This seal keeps 30 bar hydrogen inside one side of an electrolyser cell, and keeps it out of the water manifolds beside it. It sits in grooves of a silicon wafer and presses on a soft membrane.

Grooves, as middle lines from the wafer's centre, seen through the wafer from its other face, all 1.8 mm wide and 0.4 deep:
- round the hydrogen room, 111 × 144 with corners of radius 4, with ears of radius 8 round gas manifolds at (-67, 53) and (67, -53), which join it in bends of radius 2.5;
- round the water manifolds, two loops of 12.5 × 106 with corners of radius 2.5, centred on (-67, -14) and (67, 14).

Between room and loops, at y = -14 and 14, run cross grooves 1.3 wide and 0.62 deep, covered by a film at the wafer's face. Elsewhere the membrane lies 0.7 above the groove floor.

Water up to 80 °C. A fitter lays 52 in every stack, 10,400 a year, so handling counts.

Hydrogen must meet rubber on every way to the water, so one lip follows the hydrogen room with its ears, and another closes each water manifold. Between them lies a land that is sealed from both sides.

Three separate loops of thin rubber would twist while being laid. I join them with two ties, 0.8 wide and 0.8 high, that run in the deeper cross grooves under the film. The fitter then handles one piece. It is pressed in EPDM, which stands hot water.

The lips are 1.2 wide and 0.9 high. On 0.025 of transfer film, in 0.7 of room, they are squeezed by 24%. The 0.6 of spare groove width lets the rubber spread and lets pressure push the lip against the groove's wall. The crest is bevelled to a flat of 0.5, to spare the membrane.

The model, in CadQuery:

```python
"""Cathode seal, drawn crest down as it hangs under its wafer: the lips' feet lie on z = 0, and the membrane is toward -z.
x and y run from the wafer's centre, as seen through the wafer from its other face."""

import cadquery as cq

ACTIVE_W, ACTIVE_H, WINDOW_R = 107, 140, 2  # the cell's active window, 150 cm2
LIP_LAP = 2
GROOVE_DEPTH = 0.4
PORT_X = -67
GAS_PORT_Y = 53
WATER_SLOT_Y = (13, -41)
WATER_SLOT_W, WATER_SLOT_L = 8.5, 48
GAS_MANIFOLD_D = 6
SEAL_W = 1.2
LIP_T, BEAD_T = 0.9, 0.8  # heights of lips and ties, within 0.03
CREST_BEVEL = 0.35  # leaves a flat crest, which doesn't dent the wet membrane
BEAD_DEPTH = 0.62  # of the ties' grooves
RING_OFFSET, EAR_OFFSET = 2, 5  # from a manifold's edge to the middle of the lip that shuts it off, and of the one that takes it in
SEAL_BEND = 2.5  # least radius at the middle of a lip
TIE_W, TIE_BEVEL, TIE_PLAY = 0.8, 0.2, 0.25  # the ties pass under the film, and make the seal one piece
EAR_R = GAS_MANIFOLD_D / 2 + EAR_OFFSET
WATER_MIDDLE, WATER_SPAN = sum(WATER_SLOT_Y) / 2, WATER_SLOT_Y[0] - WATER_SLOT_Y[1] + WATER_SLOT_L  # over both slots of one side


def both_halves(points):
    return [*points, *[(-x, -y) for x, y in points]]


CATHODE_TIE = (PORT_X + WATER_SLOT_W / 2 + RING_OFFSET, -ACTIVE_W / 2 - LIP_LAP, WATER_MIDDLE)


def cathode_lips(grown=0):
    """What the middles of the cathode's lips enclose, grown all round: the hydrogen room (felt in the code) with an ear round each gas manifold, and the water manifolds."""
    lap = LIP_LAP + grown
    ear_r = EAR_R + grown
    ring = 2 * (RING_OFFSET + grown)
    ears = (
        cq.Workplane("XY")
        .pushPoints(both_halves([(PORT_X / 2, GAS_PORT_Y)]))
        .slot2D(-PORT_X + 2 * ear_r, 2 * ear_r)
        .extrude(-LIP_T)
    )
    felt = (
        cq.Workplane("XY")
        .rect(ACTIVE_W + 2 * lap, ACTIVE_H + 2 * lap)
        .extrude(-LIP_T)
        .edges("|Z")
        .fillet(WINDOW_R + lap)
        .union(ears)
    )
    roots = both_halves([(-ACTIVE_W / 2 - lap, GAS_PORT_Y + side * ear_r) for side in (1, -1)])
    root_edges = [
        felt.edges(cq.selectors.NearestToPointSelector((x, y, -LIP_T / 2))).val()
        for x, y in roots
    ]
    felt = felt.newObject(root_edges).fillet(SEAL_BEND - grown)
    water = (
        cq.Workplane("XY")
        .pushPoints(both_halves([(PORT_X, WATER_MIDDLE)]))
        .rect(WATER_SLOT_W + ring, WATER_SPAN + ring)
        .extrude(-LIP_T)
        .edges("|Z")
        .fillet(SEAL_BEND + grown)
    )
    return felt.union(water)


def ties(start, end, y):
    """The ties, smaller than their grooves by the play. The grooves reach to the middle of a lip, whose other half keeps an unbroken floor."""
    return (
        cq.Workplane("XY", origin=(0, 0, BEAD_DEPTH - GROOVE_DEPTH))
        .pushPoints(both_halves([((start + end) / 2, y)]))
        .slot2D(end - start - 2 * TIE_PLAY, TIE_W)
        .extrude(-BEAD_T)
        .faces("<Z")
        .edges()
        .chamfer(TIE_BEVEL)
    )


seal = (
    cathode_lips(SEAL_W / 2)
    .cut(cathode_lips(-SEAL_W / 2))
    .faces("<Z")
    .edges()
    .chamfer(CREST_BEVEL)
    .union(ties(*CATHODE_TIE))
)

result = seal
```
